This is the main tube of an electric rod actuator, 4,000 a year, carrying 310 N of thrust. Along the rod axis from its front face, a 36.94 mm rod cover fills 4.4 to 27 mm behind a DIN 472 ring (37 x 1.5); a 31.6 mm slide ring, with 5.6 mm keys above and below reaching 16.9 mm radius, travels between 76 and 291 mm; a damper flange of 34.2 x 1.5 mm ends at 297 mm; and a bearing holder has M36 x 1.5 thread from 300.5 to 307 mm and a 36.96 mm pilot from 309.5 mm to the rear face at 314.5 mm. Both end faces take M5 screws on a 34 mm square. Below, a guide block's floor lies 24 mm under the axis in a 44.6 mm channel, with M5 screws 29 mm apart at 17.5 and 67 mm and 4 mm pins, also 29 mm apart, at 42 mm. Round 4 mm switches slide in along either side, and a motor cover passes 22 mm above the axis.

Nearly everything here runs the full length, so I extrude it in 6063-T6 and machine only the ends and feet. The die forms a 32 mm bore with two 6 mm key grooves, and a 4.2 mm switch groove in each side with a 2.8 mm mouth that keeps the switch in. The bore stays as extruded, since the slide ring has 0.4 mm of play in it.

The ends are bored to 37 mm for cover and holder. That leaves 3 mm of wall at the flats, but only 1.1 mm where the ring groove passes the switch grooves, and 0.7 mm between the front seat and the drill holes of the front foot threads. The M5 threads sit in corners outside the bore, 3 mm clear of it.

Two feet reach down to the guide block. One pin has a round hole; the other has a slot 5 mm long across the body, which takes up any error in their spacing. At 44 mm wide and 21.5 mm above the axis, the section clears the channel and the motor cover.

The part in FreeCAD (millimetres):

```python
"""Body. The origin is on the rod's axis at the front face, with z toward the rear and y up. Names that end in _X are places along z."""

import math
import FreeCAD as App
import Part
from FreeCAD import Vector

EDGE = 0.4  # lead-in chamfer at the mouths of the two 37 mm seats
TAP_DRILL = {2: 1.6, 3: 2.5, 5: 4.2, 6: 5, 8: 6.8}
DRILL_POINT = 140
PIN_SLIP_D = 4.02
BODY_L, BODY_W, TUBE_D, TUBE_FLATS = 314.5, 44, 43.5, 43
CORNER_PITCH, LOBE_R, NECK_R = 34, 4.5, 1.2
FOOT_DROP, FOOT_W, FOOT_PITCH = 24, 9, 29
SWITCH_D, SWITCH_MOUTH, SWITCH_AT, SWITCH_LIP = 4.2, 2.8, (19.6, -11.5), 3.2
BORE_D, KEYWAY_W, KEYWAY_R = 32, 6, 17.2
SEAT_D, FRONT_SEAT_L, REAR_SEAT_L = 37, 27, 5
FRONT_RING_X, FRONT_RING_GROOVE = 2.8, (39, 1.6)  # DIN 472, bore 37
HOLDER_THREAD, HOLDER_PITCH, REAR_THREAD_L, REAR_BORE_L = 36, 1.5, 16.5, 19  # M36 x 1.5
FRONT_TAP, REAR_TAP, FOOT_TAP = (8, 10.5), (12, 14.5), (8, 9.3)  # M5: thread and drill depths
FOOT_BOLT_X, FOOT_PIN_X, FOOT_PIN_SLOT, FOOT_PIN_DEPTH = (17.5, 67), 42, 5, 5

ORIGIN, X_AXIS, Z_AXIS = Vector(0, 0, 0), Vector(1, 0, 0), Vector(0, 0, 1)


def tan(degrees):
    return math.tan(math.radians(degrees))


def half_section(outline):
    """Half of a round piece in the XZ plane, from diameters and heights."""
    points = [Vector(d / 2, 0, z) for d, z in outline]
    return Part.Face(Part.makePolygon(points + points[:1]))


def drilled(d, depth, thread=None, thread_depth=0):
    """A blind hole from z = 0 along +z with the drill's point, and its thread at the major diameter."""
    mouth = [(thread, 0), (thread, thread_depth), (d, thread_depth)] if thread else [(d, 0)]
    points = [(0, 0), *mouth, (d, depth), (0, depth + d / 2 / tan(DRILL_POINT / 2))]
    return half_section(points).revolve(ORIGIN, Z_AXIS, 360)


def tapped(m, depths):
    return drilled(TAP_DRILL[m], depths[1], m, depths[0])


def near(shape, *spots):
    """The lengthwise edge at each spot."""
    middles = [Vector(x, y, BODY_L / 2) for x, y in spots]
    return [e for e in shape.Edges if any((e.CenterOfMass - m).Length < 0.01 for m in middles)]


def line(start, end):
    return Part.LineSegment(start, end).toShape()


def arc(centre, radius, start, end):
    """The shorter arc between two points of a circle."""
    middle = centre + ((start - centre) + (end - centre)).normalize() * radius
    return Part.Arc(start, middle, end).toShape()


# turns about x
UPWARD = -90
BACKWARD = 180
CORNERS = [(i * CORNER_PITCH / 2, k * CORNER_PITCH / 2) for i, k in ((1, 1), (-1, 1), (-1, -1), (1, -1))]
FOOT_BOLTS = [(side * FOOT_PITCH / 2, z) for side in (-1, 1) for z in FOOT_BOLT_X]


def tube_section():
    """The round tube with its flats and the two upper lobes."""
    radius, flat = TUBE_D / 2, TUBE_FLATS / 2
    end = math.sqrt(radius**2 - flat**2)
    lobe = Vector(CORNER_PITCH / 2, CORNER_PITCH / 2, 0)

    # the neck's fillet touches the tube and the lobe from outside
    r, reach = radius + NECK_R, LOBE_R + NECK_R
    angle = math.pi / 4 - math.acos((r**2 + lobe.Length**2 - reach**2) / (2 * r * lobe.Length))
    neck = Vector(r * math.cos(angle), r * math.sin(angle), 0)
    on_tube = neck * (radius / r)
    on_lobe = lobe + (neck - lobe) * (LOBE_R / reach)
    upper_neck = Vector(neck.y, neck.x, 0)
    upper_on_tube = Vector(on_tube.y, on_tube.x, 0)
    upper_on_lobe = Vector(on_lobe.y, on_lobe.x, 0)
    lobe_tip = lobe + Vector(1, 1, 0).normalize() * LOBE_R

    right = [
        arc(ORIGIN, radius, Vector(end, -flat, 0), Vector(flat, -end, 0)),
        line(Vector(flat, -end, 0), Vector(flat, end, 0)),
        arc(ORIGIN, radius, Vector(flat, end, 0), on_tube),
        arc(neck, NECK_R, on_tube, on_lobe),
        Part.Arc(on_lobe, lobe_tip, upper_on_lobe).toShape(),
        arc(upper_neck, NECK_R, upper_on_lobe, upper_on_tube),
        arc(ORIGIN, radius, upper_on_tube, Vector(end, flat, 0)),
    ]
    left = [e.mirror(ORIGIN, X_AXIS) for e in reversed(right)]
    top = line(Vector(end, flat, 0), Vector(-end, flat, 0))
    bottom = line(Vector(-end, -flat, 0), Vector(end, -flat, 0))
    return Part.Face(Part.Wire(right + [top] + left + [bottom]))


def make_leg():
    """The right leg, over the body's whole length."""
    half, corner, foot = BODY_W / 2, CORNER_PITCH / 2, FOOT_PITCH / 2
    lip = SWITCH_AT[1] + SWITCH_LIP
    points = [Vector(x, y, 0) for x, y in (
        (foot - FOOT_W / 2 - 1, -corner), (foot - FOOT_W / 2 + 0.5, -FOOT_DROP), (foot + FOOT_W / 2, -FOOT_DROP),
        (foot + FOOT_W / 2 + 0.6, -corner - LOBE_R), (half, -corner - 2), (half, lip), (corner, lip + 1.5))]
    leg = Part.Face(Part.makePolygon(points + points[:1])).extrude(Vector(0, 0, BODY_L))
    leg = leg.makeFillet(4, near(leg, (half, -corner - 2)))
    return leg.makeFillet(0.6, near(leg, (half, lip), (foot + FOOT_W / 2, -FOOT_DROP), (foot - FOOT_W / 2 + 0.5, -FOOT_DROP)))


leg = make_leg()
body = tube_section().extrude(Vector(0, 0, BODY_L))
body = body.fuse(leg).fuse(leg.mirror(ORIGIN, X_AXIS)).removeSplitter()

# switch channels
for side in (-1, 1):
    body = body.cut(Part.makeCylinder(SWITCH_D / 2, BODY_L, Vector(side * SWITCH_AT[0], SWITCH_AT[1], 0)))
    body = body.cut(Part.makeBox(SWITCH_D, SWITCH_MOUTH, BODY_L,
                                 Vector(side * BODY_W / 2 - SWITCH_D / 2, SWITCH_AT[1] - SWITCH_MOUTH / 2, 0)))

# bore and keyways
body = body.cut(Part.makeCylinder(BORE_D / 2, BODY_L))
keyway = Part.makeBox(KEYWAY_W, TUBE_D, BODY_L, Vector(-KEYWAY_W / 2, -TUBE_D / 2, 0))
body = body.cut(Part.makeCylinder(KEYWAY_R, BODY_L).common(keyway))

# seats, ring groove and holder thread
front = [(0, 0), (SEAT_D + 2 * EDGE, 0), (SEAT_D, EDGE), (SEAT_D, FRONT_SEAT_L), (0, FRONT_SEAT_L)]
rear = [(0, BODY_L - REAR_BORE_L),
        (HOLDER_THREAD - HOLDER_PITCH, BODY_L - REAR_BORE_L), (HOLDER_THREAD - HOLDER_PITCH, BODY_L - REAR_THREAD_L), (HOLDER_THREAD, BODY_L - REAR_THREAD_L),
        (HOLDER_THREAD, BODY_L - REAR_SEAT_L), (SEAT_D, BODY_L - REAR_SEAT_L), (SEAT_D, BODY_L - EDGE), (SEAT_D + 2 * EDGE, BODY_L),
        (0, BODY_L)]
body = body.cut(half_section(front).revolve(ORIGIN, Z_AXIS, 360))
body = body.cut(Part.makeCylinder(FRONT_RING_GROOVE[0] / 2, FRONT_RING_GROOVE[1], Vector(0, 0, FRONT_RING_X)))
body = body.cut(half_section(rear).revolve(ORIGIN, Z_AXIS, 360))

# tapped holes
for x, y in CORNERS:
    body = body.cut(tapped(5, FRONT_TAP).translated(Vector(x, y, 0)))
    body = body.cut(tapped(5, REAR_TAP).rotated(ORIGIN, X_AXIS, BACKWARD).translated(Vector(x, y, BODY_L)))
for x, z in FOOT_BOLTS:
    body = body.cut(tapped(5, FOOT_TAP).rotated(ORIGIN, X_AXIS, UPWARD).translated(Vector(x, -FOOT_DROP, z)))

# pin holes
pin = drilled(PIN_SLIP_D, FOOT_PIN_DEPTH).rotated(ORIGIN, X_AXIS, UPWARD)
body = body.cut(pin.translated(Vector(-FOOT_PITCH / 2, -FOOT_DROP, FOOT_PIN_X)))

# the second pin stands in a slot, which takes up any error of pitch
r, straight = PIN_SLIP_D / 2, (FOOT_PIN_SLOT - PIN_SLIP_D) / 2
a, b = Vector(-straight, 0, -r), Vector(straight, 0, -r)
c, d = Vector(straight, 0, r), Vector(-straight, 0, r)
slot = Part.Face(Part.Wire([
    line(a, b),
    Part.Arc(b, Vector(FOOT_PIN_SLOT / 2, 0, 0), c).toShape(),
    line(c, d),
    Part.Arc(d, Vector(-FOOT_PIN_SLOT / 2, 0, 0), a).toShape(),
])).extrude(Vector(0, FOOT_PIN_DEPTH, 0))
body = body.cut(slot.translated(Vector(FOOT_PITCH / 2, -FOOT_DROP, FOOT_PIN_X)))

result = body.removeSplitter()
Part.show(result)
```
